Fit a pinion to the 0.8 mm shaft of a coreless motor that gives 8.5 mN·m at stall and spins at up to 44,500 rpm in a greased micro gearbox. It meshes at 5.25 mm centres with a brass wheel of 29 teeth, module 0.3, 20° pressure angle and shift -0.65, which lies from 0.2 to 0.8 mm ahead of the gearbox floor. On the same scale the motor's nose ends at -0.4, inside a 3.52 mm hole through the floor, the shaft ends at 1.5, and another wheel sweeps across from 2.1. We need 1,500 a year, and the pinion must never slip on the shaft.

Centres and wheel leave room for just six teeth. At 20° these would be undercut without a shift of 0.65, which is what the wheel is cut for. The shifted teeth come to a point, so I turn the outside down to 2.64 mm to keep a land on each tip.

The tooth load is 8.5 mN·m / 0.9 mm = 9.4 N, so brass C360 is enough, and it is easy to hob at this size. The root circle is 1.44 mm. With a 0.82 mm bore, 0.31 mm of wall remains. A press fit would strain that wall, so the pinion is bonded on.

The bond sets the length. At 1.7 mm it is nearly three times the wheel's face width, and stall shears the glue at about 5 MPa. A chamfer of 0.15 mm at the front helps the wheel slide into mesh, and one of 0.1 mm leads the bore onto the shaft.

CAD program (OpenSCAD, mm):

```openscad
// Motor pinion. Z 0 is its rear end, 0.2 mm behind the gearbox floor; +Z points away from the motor.

$fn = 96;
eps = 0.01;

LEAD_IN = 0.1;
CHAMFER = 0.15;
MODULE = 0.3;
TOOTH_THINNING = 0.01;
SLIP = 0.02;
MOTOR_SHAFT_D = 0.8;
MOTOR_PINION_L = 1.7;
MOTOR_PINION_BORE = MOTOR_SHAFT_D + SLIP;

teeth = 6;
alpha = 20;
shift = 0.65;
relief = 0.15;
tip_d = MODULE * (teeth + 2 + 2 * shift) - relief;
root_d = MODULE * (teeth - 2.5 + 2 * shift);

pitch_r = MODULE * teeth / 2;
base_r = pitch_r * cos(alpha);
root_r = root_d / 2;
top_r = tip_d / 2 + 0.01;
thickness = MODULE * (PI / 2 + 2 * shift * tan(alpha)) - TOOTH_THINNING;

flank_steps = 16;
root_steps = 8;

function polar(r, degrees) = [r * cos(degrees), r * sin(degrees)];

// Involute function, in degrees
function inv(a) = tan(a) * 180 / PI - a;

function half_gap(r) =
    180 / teeth - thickness / (2 * pitch_r) * 180 / PI
    - inv(alpha) + inv(acos(min(base_r / r, 1)));

// The gaps of an involute gear that has a tooth on +X.
module tooth_gaps() {
    radii = [for (k = [0:flank_steps]) base_r + (top_r - base_r) * pow(k / flank_steps, 1.5)];
    gap = concat(
        [for (k = [0:root_steps]) polar(root_r, (2 * k / root_steps - 1) * half_gap(root_r))],
        [for (r = radii) polar(r, half_gap(r))],
        [[top_r + MODULE, 0]],
        [for (k = [flank_steps:-1:0]) polar(radii[k], -half_gap(radii[k]))]
    );
    for (i = [0:teeth - 1])
        rotate((i + 0.5) * 360 / teeth)
            polygon(gap);
}

module blank() {
    tip_r = tip_d / 2;
    bore_r = MOTOR_PINION_BORE / 2;
    rotate_extrude()
        polygon([
            [bore_r, LEAD_IN],
            [bore_r + LEAD_IN, 0],
            [tip_r, 0],
            [tip_r, MOTOR_PINION_L - CHAMFER],
            [tip_r - CHAMFER, MOTOR_PINION_L],
            [bore_r, MOTOR_PINION_L]
        ]);
}

difference() {
    blank();
    translate([0, 0, -eps])
        linear_extrude(MOTOR_PINION_L + 2 * eps)
            tooth_gaps();
}
```
